The body leads mains water from the wall to the outlet and carries the whole tap. Datum: inlet axis at the wall plate's back. A flush G1/2 female fitting starts 2.2 to 4 mm behind it and needs 10 mm of thread. The plate is 2 mm thick, countersunk to 22.6 mm in front. The valve stands vertically 48 mm forward; its 24 mm collar lands 22 mm up, beside a 29.5 mm shroud foot. Below the collar come an 18 x 2 O-ring in an 18 mm groove, G1/2 thread to 9 mm, side ports to 15.5 mm, and a seal needing a flat seat at 21 mm. An M24 x 1 aerator, 10 mm long plus a 1.3 mm washer to be squeezed to 1 mm, faces out 98 mm forward and 40 mm down, tipped 5° forward, out of sight. Loads: 16 bar, and 250 N down 96 mm forward. Yearly: 400, in 60 °C water.

The bent waterway with a partition calls for a cored casting: CC754S brass, sand cast, then machined at its three mouths and polished.

The seat lies 1 mm above the inlet's axis. Below it, 4 mm of partition, 10.75 mm of waterway and a 4 mm wall give a 35.5 mm barrel. Water goes under the partition, up an 11 mm hole and out above it.

The shank reaches 16 mm back, so at least 12 mm enters the fitting. Its 11 mm bore leaves 3.8 mm at the thread's root, where 250 N on a 100 mm lever gives 45 MPa. A 0.8 mm radius at the shoulder fits inside the plate's countersink.

A 21.2 mm recess squeezes the O-ring to 1.6 mm, or 20%, behind a 30° lead-in. The aerator's seat is 11 mm deep, for its 10 mm and the washer. Its socket opens in the floor of a 36 mm recess, 12 mm up inside a 45 mm collar, which hides it.

The model, in FreeCAD:

```python
"""Body."""

import math
import FreeCAD as App
import Part
from FreeCAD import Vector

PIPE_D = 20.955
FLANGE_T = 2
BARREL_D = 35.5
WALL = 4
SHANK_END, INLET_BORE, INLET_CHAMFER = 16, 11, 1.4  # 12 to 13.8 of it enters the wall fitting
SHANK_ROUND = 0.8
RINGS = [(21, -FLANGE_T), (22, -4.5), (19.5, -7.5), (19.8, -10.5), (BARREL_D / 2, -13.5)]  # two arcs: radius, y
RING_BLEND = 1.5
BEND_Y, BEND_R, BEND_ANGLE = -74, 22, 85
NECK, SHOULDER, COLLAR_D, COLLAR_H = 10.5, 2.5, 45, 19  # along the outlet, from the end of the bend
NECK_ROUND, LIP_ROUND = 3, 2
MOUTH_D, MOUTH_DEEP, MOUTH_CHAMFER = 36, 12, 1  # a recess, in whose floor the aerator sits
JET_D, JET_PITCH, JET_THREAD, JET_SEAT, JET_HOLE = 24, 1, 6, 11, 19  # M24x1 socket for a hidden aerator
THROAT, THROAT_L = 1, 5  # where along the outlet the bore narrows to the aerator, and over what length
VALVE_Y, BOSS_Z = -48, 22
BOSS_FOOT, BOSS_D, BOSS_CONE, BOSS_BLEND = 34, 27.5, 28, 8  # a cone, blended into the barrel and cut off at the boss's face
SEAT_DEEP, SEAT_HOLE, SEAT_SINK = 21, 11, 1.5  # to suit the G1/2 headwork
TAP_DRILL, PORT_THREAD = 19, 16.5
RECESS_D, RECESS_DEEP = 21.2, 2.6  # squeezes the O-ring 18x2 by 20%
LEAD_IN, LEAD_ANGLE = 1, 30  # opens wider than the O-ring, and ends above its middle
WEB_T, WEB_REACH, WEB_ROUND, WEB_FILLET = 5.5, 14.5, 6, 2  # the partition between inlet and spout
SEAT_Z = BOSS_Z - SEAT_DEEP
BEND = math.radians(BEND_ANGLE)
OUTLET = App.Placement(
    Vector(0, BEND_Y - BEND_R * math.sin(BEND), BEND_R * (math.cos(BEND) - 1)),
    App.Rotation(Vector(1, 0, 0), BEND_ANGLE - 180),
)  # y along the stream
UPRIGHT = App.Rotation(Vector(1, 0, 0), 90)  # y turned up
MOUTH = NECK + SHOULDER + COLLAR_H
LEAD_D = RECESS_D + 2 * LEAD_IN * math.tan(math.radians(LEAD_ANGLE))


def along(distance):
    """The point on the centre line so far along the outlet."""
    return OUTLET.multVec(Vector(0, distance, 0))


def nearest(shape, point):
    """The edge whose centre is nearest to the point."""
    return min(shape.Edges, key=lambda e: e.CenterOfMass.distanceToPoint(point))


def merged(shape):
    """The shape with its split faces and edges joined."""
    unify = Part.ShapeUpgrade.UnifySameDomain(shape, True, True, True)
    unify.build()
    return unify.shape()


def turned(placement, points):
    """A profile of (radius, height) points, revolved about the placement's y axis."""
    corners = [placement.multVec(Vector(radius, height, 0)) for radius, height in points]
    face = Part.Face(Part.makePolygon(corners + corners[:1]))
    return face.revolve(placement.Base, placement.Rotation.multVec(Vector(0, 1, 0)), 360)


def spout_path(start, end):
    """The centre line from y = start, round the bend, and so far along the outlet."""
    bend_start = Vector(0, BEND_Y, 0)
    bend_middle = Vector(0, BEND_Y - BEND_R * math.sin(BEND / 2), BEND_R * (math.cos(BEND / 2) - 1))
    return Part.Wire(
        [
            Part.LineSegment(Vector(0, start, 0), bend_start).toShape(),
            Part.Arc(bend_start, bend_middle, along(0)).toShape(),
            Part.LineSegment(along(0), along(end)).toShape(),
        ]
    )


def spout(radius, start, end):
    """A round bar along the spout's centre line."""
    circle = Part.makeCircle(radius)
    circle.Placement = App.Placement(Vector(0, start, 0), UPRIGHT)
    return spout_path(start, end).makePipeShell([Part.Wire(circle)], True, False)


def body_outside():
    """The solid casting from the flange forward."""
    boss = turned(
        App.Placement(Vector(0, VALVE_Y, 0), App.Rotation(90, 0, 90)),
        [(0, 0), (BOSS_FOOT / 2, 0), (BOSS_D / 2, BOSS_CONE), (0, BOSS_CONE)],
    )
    above_boss = Part.makeBox(
        2 * BOSS_FOOT, 2 * BOSS_FOOT, BOSS_CONE, Vector(-BOSS_FOOT, VALVE_Y - BOSS_FOOT, BOSS_Z)
    )
    ring_points = [Vector(radius, y, 0) for radius, y in RINGS]
    ring_back = Part.makePolygon(
        [ring_points[4], Vector(0, RINGS[4][1], 0), Vector(0, -FLANGE_T, 0), ring_points[0]]
    )
    ring_profile = Part.Wire(
        [Part.Arc(*ring_points[:3]).toShape(), Part.Arc(*ring_points[2:]).toShape()] + ring_back.Edges
    )
    rings = Part.Face(ring_profile).revolve(Vector(0, 0, 0), Vector(0, 1, 0), 360)
    collar = turned(
        OUTLET,
        [(0, NECK), (BARREL_D / 2, NECK), (COLLAR_D / 2, NECK + SHOULDER), (COLLAR_D / 2, MOUTH), (0, MOUTH)],
    )
    collar = collar.makeFillet(1, [nearest(collar, along(NECK + SHOULDER))])
    collar = collar.makeFillet(LIP_ROUND, [nearest(collar, along(MOUTH))])

    outside = merged(spout(BARREL_D / 2, -FLANGE_T, NECK + SHOULDER).fuse(boss))
    # the curve where the boss meets the barrel
    boss_edges = [e for e in outside.Edges if e.BoundBox.ZMin > 1 and e.BoundBox.ZMax < BOSS_Z]
    outside = outside.makeFillet(BOSS_BLEND, boss_edges)
    outside = merged(outside.cut(above_boss))
    outside = merged(outside.fuse(rings))
    ring_edges = [nearest(outside, Vector(0, RINGS[i][1], 0)) for i in (2, 4)]
    outside = outside.makeFillet(RING_BLEND, ring_edges)
    outside = merged(outside.fuse(collar))
    return outside.makeFillet(NECK_ROUND, [nearest(outside, along(NECK))])


def partition():
    """The web between inlet and spout: down, along under the valve seat, and down again."""
    z = SEAT_Z + SEAT_SINK - WEB_T / 2
    half, top = WEB_T / 2, BARREL_D / 2
    near, far = VALVE_Y + WEB_REACH, VALVE_Y - WEB_REACH
    outer, inner = WEB_ROUND + half, WEB_ROUND - half
    points = [
        (near + half, top),
        (near + half, z - half),
        (far + half, z - half),
        (far + half, -top),
        (far - half, -top),
        (far - half, z + half),
        (near - half, z + half),
        (near - half, top),
        (near + half, top),
    ]
    profile = Part.makePolygon([Vector(-BARREL_D / 2, y, height) for y, height in points])
    web = Part.Face(profile).extrude(Vector(BARREL_D, 0, 0))
    for radius, corners in ((outer, (points[1], points[5])), (inner, (points[2], points[6]))):
        web = web.makeFillet(radius, [nearest(web, Vector(0, *corner)) for corner in corners])
    return web


def waterway():
    """The cored rooms on both sides of the partition."""
    r, start = BARREL_D / 2 - WALL, -FLANGE_T - 2 * WALL
    inlet = turned(
        App.Placement(),
        [(0, start + WALL), (INLET_BORE / 2, start + WALL), (r, start), (0, start)],
    )
    throat = turned(
        OUTLET,
        [(0, THROAT), (r, THROAT), (JET_HOLE / 2, THROAT + THROAT_L), (JET_HOLE / 2, MOUTH), (0, MOUTH)],
    )
    web_end = WEB_REACH + WEB_T / 2 + 1
    rooms = merged(spout(r, start, THROAT).fuse(inlet))
    rooms = rooms.makeFillet(WALL, [nearest(rooms, Vector(0, start, 0))])
    rooms = merged(rooms.fuse(throat))
    rooms = merged(rooms.cut(partition()))
    # all round the web, where it meets the wall of the barrel
    web_edges = []
    for edge in rooms.Edges:
        box = edge.BoundBox
        at_web = box.YMin > VALVE_Y - web_end and box.YMax < VALVE_Y + web_end
        straight_across = box.YLength < 0.1 and box.ZLength < 0.1
        if at_web and not straight_across:
            web_edges.append(edge)
    return rooms.makeFillet(WEB_FILLET, web_edges)


shank = Part.makeCylinder(PIPE_D / 2, FLANGE_T + SHANK_END, Vector(0, -FLANGE_T, 0), Vector(0, 1, 0))
inlet_bore = Part.makeCylinder(
    INLET_BORE / 2, FLANGE_T + WALL + SHANK_END, Vector(0, -FLANGE_T - WALL, 0), Vector(0, 1, 0)
)
valve_port = turned(
    App.Placement(Vector(0, VALVE_Y, BOSS_Z), UPRIGHT),
    [
        (0, 0),
        (LEAD_D / 2, 0),
        (RECESS_D / 2, -LEAD_IN),
        (RECESS_D / 2, -RECESS_DEEP),
        (PIPE_D / 2, -RECESS_DEEP),
        (PIPE_D / 2, -PORT_THREAD),
        (TAP_DRILL / 2, -PORT_THREAD),
        (TAP_DRILL / 2, -SEAT_DEEP),
        (SEAT_HOLE / 2, -SEAT_DEEP),
        (SEAT_HOLE / 2, -SEAT_DEEP - WEB_T),
        (0, -SEAT_DEEP - WEB_T),
    ],
)
floor = MOUTH - MOUTH_DEEP  # the floor of the recess
jet_socket = turned(
    OUTLET,
    [
        (0, MOUTH),
        (MOUTH_D / 2 + MOUTH_CHAMFER, MOUTH),
        (MOUTH_D / 2, MOUTH - MOUTH_CHAMFER),
        (MOUTH_D / 2, floor),
        (JET_D / 2, floor),
        (JET_D / 2, floor - JET_THREAD),
        ((JET_D - JET_PITCH) / 2, floor - JET_THREAD),
        ((JET_D - JET_PITCH) / 2, floor - JET_SEAT),
        (0, floor - JET_SEAT),
    ],
)

body = merged(body_outside().fuse(shank))
shank_circles = [
    e for e in body.Edges if isinstance(e.Curve, Part.Circle) and abs(e.Curve.Radius - PIPE_D / 2) < 0.01
]
body = body.makeFillet(SHANK_ROUND, [min(shank_circles, key=lambda e: e.CenterOfMass.y)])
body = body.makeChamfer(INLET_CHAMFER, [nearest(body, Vector(0, SHANK_END, 0))])
for hollow in (waterway(), inlet_bore, valve_port, jet_socket):
    body = merged(body.cut(hollow))

result = body
Part.show(result)
```
